Once a tapered pin of a hand-swung indexing table has met its stop, this pawl closes behind it and takes out up to 0.14 mm of play; 200 a year, dry halls. In mm, y from the stopped pin's axis along its travel, z from the bench: the pin, Ø10.6 at z 41 with 7° a side, ends at z 37 in a 20° cone; a guide 14 wide backs the pawl at y -21 up to z 31, the stop's foot lies at y -7 up to z 26.5, the plate at z 42, a cover at z 3.5. A 3 thick cam, up to z 33, slides inside the pawl round a Ø4 cross pin at y -11, z 25; two nested springs (Ø9.4 to z 17, Ø7.4 to z 21) push up at y -14; it bears 3.9 kN from the stop's foot and an estimated 7 kN on rebound.

A wedge closes the play without shims. The pawl's cradle has the pin's 7° taper, and its top at z 40.3 leaves room to rise 1.2 mm further and still pass 0.5 mm under the plate. That takes up 1.2 × tan 7° = 0.147 mm.

The arriving pin presses the pawl down 3.3 mm by a 20° ramp, on which its end cone lies. Even with the pawl fully up, the ramp's low end is 0.4 mm below the pin's end, so the pin cannot strike the pawl's back.

I mill it from 31CrMoV9, nitride and grind it, and wire-cut a 3.2 mm slot for the cam. The nose reaches over the stop's foot to meet the pin. The spring pockets are Ø10 and Ø8 mm; the deeper one ends at z 21.5 and leaves 1.5 mm under the cross pin's hole, to keep a tough core between the nitrided skins. The rebound load still has to be tested.

CAD program (build123d, mm):

```python
"""Backstop pawl."""

import math
from collections import namedtuple
from build123d import *

EDGE = 0.5
SMALL_EDGE = 0.25
RUN_PLAY = 0.04
LIGHT_PRESS = 0.01  # small pins, whose m6 adds up to as much again
GAP = 0.5  # labyrinth between fixed and turning parts
HEIGHT = 62
PLATE_H = 20
PLATE_Z = HEIGHT - PLATE_H
PIN_D, PIN_TIP_Z, PIN_TAPER_L, WEDGE_ANGLE = 11, 37, 5.5, 7  # the taper begins inside the pin's bore in the plate, and so spares the edge of the bore's mouth
RAMP_ANGLE = 20
CARRIER_Z = 0.5
COVER_T = 3
COVER_TOP_Z = CARRIER_Z + COVER_T
SLIDER_W, SLIDER_PLAY, SLIDER_ROOT_R, SLOT_PLAY = 14, 0.03, 3.5, 0.2
SLIDER_BACK_EDGE = 2.2
FACE_Y, CRADLE_Z, CRADLE_EASE = 4.7, 35.5, 0.3  # the cradle in each face has so much more radius than the pin
PAWL_RESERVE = 1.2  # the pawl can rise so much further on the taper, which takes up the guide's play, the pins' scatter and wear
JAW_FROM = -7  # the jaw is the stop, and its foot begins here
JAW_TO = 17
PAWL_FROM, PAWL_Z, PAWL_NOSE_Z, PAWL_NOSE_BEVEL, RAMP_FROM = -21, 7.5, 34, 1.5, -7.5
STOP_PIN_D = 4
STOP_PIN_Y = -11
STOP_PIN_Z = 25
CAM_T = 3
CAM_SLOT_R = 1.2
CAM_RISE = 2
Spring = namedtuple("Spring", "d wire coils free fitted")
PAWL_SPRING = Spring(9.4, 0.7, 5, 28.5, 15.5)
CAM_SPRING = Spring(7.4, 1.1, 10, 26, 17.5)
SPRING_PLAY, SPRING_SEAT_DEPTH = 0.6, 2
SPRING_Z = COVER_TOP_Z - SPRING_SEAT_DEPTH
PAWL_TO, PAWL_TOP_Z = JAW_FROM - SLIDER_PLAY, PLATE_Z - GAP - PAWL_RESERVE
PAWL_Y, SLIDER_X = (PAWL_FROM + JAW_FROM) / 2, (SLIDER_W - RUN_PLAY) / 2
GUIDE_Y, GUIDE_L = (PAWL_FROM + JAW_TO) / 2, JAW_TO - PAWL_FROM
PAWL_POCKETS = [(PAWL_SPRING.d + SPRING_PLAY, SPRING_Z + PAWL_SPRING.fitted), (CAM_SPRING.d + SPRING_PLAY, SPRING_Z + CAM_SPRING.fitted + CAM_RISE + GAP)]
ON_BASE = (Align.CENTER, Align.CENTER, Align.MIN)


def tan(angle):
    return math.tan(math.radians(angle))


def pin_radius(z):
    """Radius of an index pin's taper at the height z."""
    return PIN_D / 2 - (PIN_TIP_Z + PIN_TAPER_L - z) * tan(WEDGE_ANGLE)


def from_below(z=0):
    """A face that looks down, for holes drilled upward."""
    return Location((0, 0, z), (180, 0, 0))


def half_section(*points):
    """The (radius, z) outline of a turned shape."""
    with BuildSketch(Plane.XZ) as section:
        with BuildLine():
            Polyline(*points, close=True)
        make_face()
    return section.sketch


def rims(shape, diameter, z):
    """The circular edges of that diameter at that height."""
    return [e for e in shape.edges().filter_by(GeomType.CIRCLE) if abs(2 * e.radius - diameter) < 1e-4 and abs(e.arc_center.Z - z) < 1e-4]


def plain_hole(d, depth, edge=SMALL_EDGE, lead_angle=45):
    """A hole with a chamfered mouth, at the current locations."""
    with BuildPart(mode=Mode.PRIVATE) as cutter:
        revolve(half_section((0, 0), (d / 2 + edge, 0), (d / 2, -edge / tan(lead_angle)), (d / 2, -depth), (0, -depth)), Axis.Z)
    add(cutter.part, mode=Mode.SUBTRACT)


def pawl_profile(stock=0):
    """The pawl from the side, as the pin presses it on the back of its guide; stock lies on the faces that are ground."""
    back, front = PAWL_FROM - stock, PAWL_TO + stock
    root = (front, PAWL_NOSE_Z + PAWL_NOSE_BEVEL + FACE_Y + front)
    with BuildSketch(Plane.YZ) as profile:
        Polygon(
            (back, PAWL_Z), (front, PAWL_Z), root, (-FACE_Y, PAWL_NOSE_Z + PAWL_NOSE_BEVEL), (-FACE_Y, PAWL_TOP_Z), (RAMP_FROM, PAWL_TOP_Z),
            (back, PAWL_TOP_Z - (RAMP_FROM - back) * tan(RAMP_ANGLE)), align=None,
        )
        fillet(profile.vertices().sort_by_distance(root)[0], SLIDER_ROOT_R)
    return profile.sketch


def slider_features(slider, way, foot_z, pin_d, pin_at, spring_y, pockets):
    """What jaw (way 1) and pawl (way -1) share: chamfers that clear the guide's corners, the pin's cradle, the cross pin's hole, and a pocket for each spring."""
    chamfer([e for e in slider.faces().filter_by(Axis.X).edges() if e.center().Z > foot_z + GAP], EDGE)
    with BuildSketch() as corners, Locations((0, GUIDE_Y + way * GUIDE_L / 2)), GridLocations(2 * SLIDER_X, 0, 2, 1):
        RegularPolygon(SLIDER_BACK_EDGE, 4)
    extrude(corners.sketch, PLATE_Z, mode=Mode.SUBTRACT)
    with Locations((0, -way * CRADLE_EASE, CRADLE_Z)):
        Cone(pin_radius(CRADLE_Z) + CRADLE_EASE, pin_radius(PLATE_Z) + CRADLE_EASE, PLATE_Z - CRADLE_Z, align=ON_BASE, mode=Mode.SUBTRACT)
    with Locations(*[Plane((side * SLIDER_X, *pin_at), z_dir=(side, 0, 0)) for side in (-1, 1)]):
        plain_hole(pin_d - LIGHT_PRESS, SLIDER_X)
    for d, floor_z in pockets:
        with Locations((0, spring_y)), Locations(from_below(foot_z)):
            plain_hole(d, floor_z - foot_z)
        fillet(rims(slider, d, floor_z), EDGE)


# An arriving pin presses it down by its ramp; it springs up until it wedges that pin against the jaw
with BuildPart() as pawl:
    extrude(pawl_profile(), SLIDER_X, both=True)
    slider_features(pawl, -1, PAWL_Z, STOP_PIN_D, (STOP_PIN_Y, STOP_PIN_Z), PAWL_Y, PAWL_POCKETS)

    # Slot for the nudge cam
    with BuildSketch(Plane.XZ):
        RectangleRounded(CAM_T + SLOT_PLAY, 2 * PAWL_NOSE_Z, CAM_SLOT_R)
    extrude(amount=-PAWL_FROM, mode=Mode.SUBTRACT)

result = pawl.part
```
